The truck's sloping plastic console needs holding up at left and right: two identical brackets if possible, 300 a year.

Datum is the front foot screw on the steel top plate, y rearward, z up. The plate has M5 threads at y = 0 and 52. The console's underside slopes at 26 degrees, rising to the rear. Two M5 screws come down through it, meeting the underside at (-165, 237) and (-98, 270), in line with the foot screws. They are undone from above at every major service, with nobody able to hold a nut.

An electrical panel stands in between, from y = -19 to -13 and up to z = 180. People lean on the console: take 300 N down at the front screw of each bracket.

The bracket has to rise behind the panel, then reach forward over it. A flat web can take that shape freely, so I laser-cut it from 3 mm S235 and fold a 34 mm flange at the foot and another at the head, the upper one at the console's slope.

The web passes 5 mm behind the panel and about 10 above it. Its neck is 34 deep. With 300 N at the front screw, 174 mm ahead of the neck's middle, bending is 52 N m, or 90 MPa on 3 x 34. The screw also lies 15.5 mm beside the web's middle. Without help from the console, that bends the neck sideways with 4.7 N m, another 91 MPa. With 3 MPa of plain compression the neck's worst corner sees about 185 MPa, against a yield point of 235. The web widens toward the foot, which is 68 long to spread its two screws.

Clinch nuts in the head flange take the console's screws, so they can be undone from above time after time. The foot has plain 5.5 mm holes.

All screws lie on the flanges' centre line, so the same bracket fits left and right.

The part in CadQuery (millimetres):

```python
"""Console bracket, drawn at the truck's y and z, with x from the screws' centre line: the brief's datum, the front foot screw on the top plate, is at (0, 284, 840)."""

import cadquery as cq

CONSOLE_NOSE_Z = 1024
CONSOLE_SLOPE = 26
CONSOLE_T = 4.4
DESK = cq.Plane((0, 0, CONSOLE_NOSE_Z), (1, 0, 0), (0, 0, 1)).rotated((CONSOLE_SLOPE, 0, 0))  # the sloping face
BRACKET_T, BRACKET_NECK, BRACKET_SCREWS = 3, 34, (130, 205)
CLINCH_HOLE = 6.4
TOP_Z = 830
TOP_T = 10
PANEL_Z = (580, 1020)
BRACKET_FEET = (284, 336)

thick, radius, width = BRACKET_T, 3, 34
web, bend = width / 2, thick + radius
under = cq.Plane(DESK.toWorldCoords((0, 0, -CONSOLE_T)), DESK.xDir, DESK.zDir)
start, end = BRACKET_SCREWS[0] - 15, BRACKET_SCREWS[1] + 15
front, rear, foot = BRACKET_FEET[0] - 8, BRACKET_FEET[1] + 8, TOP_Z + TOP_T
top = [under.toWorldCoords((0, along, -drop)).toTuple()[1:] for along, drop in ((end, 30), (end, bend), (start, bend), (start, 30))]


def folded(plane, length):
    """A flange along the plane's x, bent up at its +x end to meet the web."""
    return (
        cq.Workplane(plane)
        .moveTo(-web, 0)
        .lineTo(web - bend, 0)
        .tangentArcPoint((web, bend), relative=False)
        .lineTo(web, bend + 1)
        .lineTo(web - thick, bend + 1)
        .lineTo(web - thick, bend)
        .tangentArcPoint((web - bend, thick), relative=False)
        .lineTo(-web, thick)
        .close()
        .extrude(length)
    )


# corners (y, z) or (y, z, radius)
corners = [
    (front, foot + bend),
    (rear, foot + bend),
    (rear, foot + 25, 10),
    (front + BRACKET_NECK, 940, 40),
    (front + BRACKET_NECK, 1050, 20),
    *top,
    (front, PANEL_Z[1] + 10, 6),
]
bracket = (
    cq.Workplane("YZ", origin=(web, 0, 0))
    .polyline([corner[:2] for corner in corners])
    .close()
    .extrude(-thick)
)
for y, z, r in (corner for corner in corners if len(corner) == 3):
    bracket = bracket.edges(cq.selectors.NearestToPointSelector((web - thick / 2, y, z))).fillet(r)

foot_plane = cq.Plane((0, rear, foot), (1, 0, 0), (0, -1, 0))
top_plane = cq.Plane(under.toWorldCoords((0, start, 0)), (1, 0, 0), under.yDir)
bracket = bracket.union(folded(foot_plane, rear - front)).union(folded(top_plane, end - start))

clinch_holes = (
    cq.Workplane(under)
    .pushPoints([(0, along) for along in BRACKET_SCREWS])
    .circle(CLINCH_HOLE / 2)
    .extrude(4, both=True)
)
foot_holes = (
    cq.Workplane("XY", origin=(0, 0, foot))
    .pushPoints([(0, y) for y in BRACKET_FEET])
    .circle(5.5 / 2)
    .extrude(thick)
)

result = bracket.cut(clinch_holes).cut(foot_holes)
```
